A sloping stay props the middle post of a rack carrier against sideways sway. This part joins the stay's head to the post.

- Post: vertical, 40 x 40 mm, with a flat of 34 mm on the face toward the stay.
- Stay: square tube 40 x 40 x 2 mm, leaning 20° from upright. Its centre line is 22 mm from the post's face at 1,727 mm above the floor. Its end may be cut at any angle.
- Load: a sideways push of 500 N at that height, which puts about 1.4 kN upward on the joint.
- The frame is welded and then hot-dip galvanised, so the stay's head must not be sealed.
- Needed: 80 a year.

Cut to fit the post directly, a 40 mm tube at 20° would need a scarf 40 / sin 20° = 117 mm long, with a thin edge to weld. A flat plate on the post lets the stay be cut level and butt under it.

The level cut is 40 / cos 20° = 43 mm long and 40 wide. A square of 50 mm covers it and leaves a ledge for the weld on three sides.

The upward 1.4 kN acts 22 mm from the post. With 8 mm plate and the post's 34 mm flat, that gives 1,374 x 22 / 363 mm³ = 83 MPa, which is comfortable for S235.

A 10 mm hole in the middle opens into the stay's bore, so air and zinc can pass. The outline and hole are cut by laser in one go, with 2 mm corners.

The model, in OpenSCAD:

```openscad
// Stay cap.

$fn = 96;

VENT = 10;
STAY_CAP = [50, 8];

eps = 0.01;

// A rectangle with round corners.
module box(x0, x1, y0, y1, r) {
    translate([x0 + r, y0 + r])
        offset(r)
            square([x1 - x0 - 2 * r, y1 - y0 - 2 * r]);
}

// A flat piece, half of its thickness on each side of the plane, with holes [x, y, diameter].
module plate(t, holes = []) {
    difference() {
        linear_extrude(t, center = true)
            children();
        for (h = holes)
            translate([h[0], h[1], 0])
                cylinder(d = h[2], h = t + 2 * eps, center = true);
    }
}

w = STAY_CAP[0];
t = STAY_CAP[1];

plate(t, [[w / 2, 0, VENT]])
    box(0, w, -w / 2, w / 2, 2);
```
